- Gives a clamp's roller a hard running face while the linkage pulls it away from its main track.
- Datum: shaft axis at the housing's seam; x along the roller's travel, y toward the roller, d depth into the housing half.
- Roller: 26 mm, occupying d 6.1 to 18.7. It rolls on the face y = 16.9 between x = 28.5 and about 10.5, then leaves it and later returns.
- Seat in the aluminium housing: x 10.4 to 47.5, floor at d 18.8, back wall at y = 12.4. From x = 36.5 on, it also has a front wall at y = 16.9. Its end corners have 2.1 mm radii.
- A crank sweeps a 38.3 mm radius about the shaft, down to d 9.5.
- An identical piece faces this one across the seam; neither may climb out of its seat.
- Load from the roller: 3.8 kN with the arm 1° from closed, and more for a moment nearer dead centre.
- 12,000 a year, greased.

A roller under 3.8 kN or more would dent aluminium, so the face is O1 tool steel, laser cut from sheet, hardened and ground. The outline is flat, so no forming tool is needed.

The running part is only 8 mm high and starts at depth 10.8, which leaves 1.3 mm to the crank passing above it. The piece must still be held down. A post at the far end, from x = 40.5, therefore rises to 0.2 mm below the seam and meets its twin there. It stands outside the crank's 38.3 mm sweep.

The thickness is 4.53 mm for a 4.5 mm seat, so the walls grip it. Lead-ins of 0.4 mm start it in the seat. The free end is bevelled 1.4 mm on both flanks, so the returning roller climbs on without striking a square edge. The strip starts at x = 11.2, so at the back wall this bevel ends at x = 12.6, just clear of the seat's corner radius, which runs on to x = 12.5. Started at x = 10.5, the strip would be flat from x = 11.9; its edge would bite about 0.1 mm into the housing and could push the running face out toward the roller. The later start costs 0.7 mm of running face, where the load is down to about 1.2 kN. From x = 12.6 the roller tips over the bevel's edge onto the housing's own wall, which begins at x = 10.4, and sinks less than 0.1 mm on the way. The other end stops at x = 45.3, short of the seat's corner radii.

The model, in FreeCAD:

```python
"""Return strip. x is the brief's x, y is its depth d, and z = 0 is the middle of the thickness, at the brief's y = 14.65."""

import FreeCAD as App
import Part
from FreeCAD import Vector

END_WALL = 47.5
GROOVE_Z = 18.8
RETURN_T, RETURN_X, RETURN_POST = 4.5, 11.2, 40.5  # it takes the link's pull over the arm's first 10 degrees; its bevel ends clear of the seat's corner radius
STRIP_H, STRIP_GAP, STRIP_R, STRIP_PRESS, STRIP_LEAD, RETURN_NOSE = 8, 0.2, 2.5, 0.03, 0.4, 1.4
SEAT_R = 2.1
STRIP_END = END_WALL - SEAT_R - 0.1


def outline(corners):
    """A face through corners."""
    return Part.Face(Part.makePolygon(corners + corners[:1]))


def both_sides(half):
    """Corners (a, b) and their mirror images in b."""
    return half + [(a, -b) for a, b in half[::-1]]


def strip_corners(start, post):
    """Along the roller's travel, and from the seam to the seat's floor."""
    top = GROOVE_Z - STRIP_H
    return [(start, GROOVE_Z), (start, top), (post, top), (post, STRIP_GAP), (STRIP_END, STRIP_GAP), (STRIP_END, GROOVE_Z)]


start = RETURN_X
post = RETURN_POST
thick = RETURN_T
nose = RETURN_NOSE

half = (thick + STRIP_PRESS) / 2
part = outline([Vector(x, y, -half) for x, y in strip_corners(start, post)]).extrude(Vector(0, 0, 2 * half))
inner_corner = Vector(post, GROOVE_Z - STRIP_H, 0)
part = part.makeFillet(STRIP_R, [e for e in part.Edges if e.CenterOfMass.distanceToPoint(inner_corner) < 0.001])

lead = both_sides([(0, half), (GROOVE_Z - STRIP_LEAD, half), (GROOVE_Z, half - STRIP_LEAD)])
part = part.common(outline([Vector(0, y, z) for y, z in lead]).extrude(Vector(100, 0, 0)))

bevel = both_sides([(END_WALL, half), (start + nose, half), (start, half - nose)])
part = part.common(outline([Vector(x, 0, z) for x, z in bevel]).extrude(Vector(0, 50, 0)))

result = part.removeSplitter()
Part.show(result)
```
